A fine positioning screw runs in a driven nut. A second, spring-loaded nut must remove the thread's play. Distances run from the driven nut's end face, positive away from it.

- Screw: M4 x 0.5, ground, hardened stainless, greased.
- Driven nut: a slot 2.5 mm wide and 2 mm deep across its end, around a 4.3 mm bore. The second nut must turn with it but float along the axis.
- Spring: 9 mm outside, 7 mm inside, 35 N, pressing toward the driven nut. It sits between 1.0 and 6.6 mm.
- Surrounding sleeve: 9.5 mm bore to 6.6 mm, then a 7 mm opening to 7.3 mm.
- Turning play against the driven nut must cost less than 1 µm of screw travel.
- Up to 820 rpm; clean indoor use.
- 900 a year.

It rubs on hardened steel under a constant 35 N, so I choose phosphor bronze, turned and then lapped to its own screw.

Two dogs, milled on the end, sit in the driven nut's slot. They are 2.47 mm wide, for 0.03 mm of play. Over their 9 mm span that allows 0.06 / 9 = 0.0067 rad of turn, which on a 0.5 mm lead is 0.5 µm. The dogs stop 0.5 mm above the slot's floor and the flange 0.4 mm above the end face, so the nut can float and take up wear.

The 9 mm flange carries the spring and clears the sleeve by 0.25 mm. Behind it, a 6.6 mm body guides the spring from inside and ends in the sleeve's opening. The thread runs for 6 mm, twelve turns, which spreads the spring's force thinly.

The part in build123d (millimetres):

```python
"""Take-up nut. The driven nut's end face lies at z = 53.3, and z rises away from it."""

from build123d import *

EDGE = 0.3
SCREW_D = 4
SCREW_ROOM_D = 4.3
DOG_W = 2.5
DOG_PLAY = 0.03
TAKE_UP_FROM, TAKE_UP_FLANGE, SPRING_FROM, TAKE_UP_END, TAKE_UP_D, TAKE_UP_BODY_D = 51.8, 53.7, 54.3, 60, 9, 6.6
UP = (Align.CENTER, Align.CENTER, Align.MIN)


def half_section(points):
    """A turned piece's half section from (radius, z) corners; a third number is the radius of the arc that ends there."""
    with BuildSketch(Plane.XZ) as section:
        with BuildLine():
            for a, b in zip(points, points[1:] + points[:1]):
                RadiusArc(a[:2], b[:2], b[2]) if len(b) > 2 else Line(a[:2], b[:2])
        make_face()
    return section.sketch


def drill(at, along, diameter, depth, mouth=0.0):
    """Takes a flat-ended hole out of the part in hand, with a chamfer at its mouth."""
    with Locations(Plane(at, z_dir=along)):
        Cylinder(diameter / 2, depth, align=UP, mode=Mode.SUBTRACT)
        if mouth:
            Cone(diameter / 2 + mouth, diameter / 2, mouth, align=UP, mode=Mode.SUBTRACT)


TAKE_UP_OUTSIDE = [(TAKE_UP_D / 2, TAKE_UP_FROM), (TAKE_UP_D / 2, SPRING_FROM), (TAKE_UP_BODY_D / 2, SPRING_FROM),
                   (TAKE_UP_BODY_D / 2, TAKE_UP_END - EDGE), (TAKE_UP_BODY_D / 2 - EDGE, TAKE_UP_END)]

with BuildPart() as nut:
    revolve(half_section(TAKE_UP_OUTSIDE + [(SCREW_D / 2, TAKE_UP_END), (SCREW_D / 2, TAKE_UP_FROM)]))
    drill((0, 0, TAKE_UP_FROM), (0, 0, 1), SCREW_ROOM_D, TAKE_UP_FLANGE - TAKE_UP_FROM + EDGE)
    with Locations(*[(0, side * (DOG_W - DOG_PLAY + TAKE_UP_D) / 2, TAKE_UP_FROM) for side in (-1, 1)]):
        Box(2 * TAKE_UP_D, TAKE_UP_D, TAKE_UP_FLANGE - TAKE_UP_FROM, align=UP, mode=Mode.SUBTRACT)

result = nut.part
```
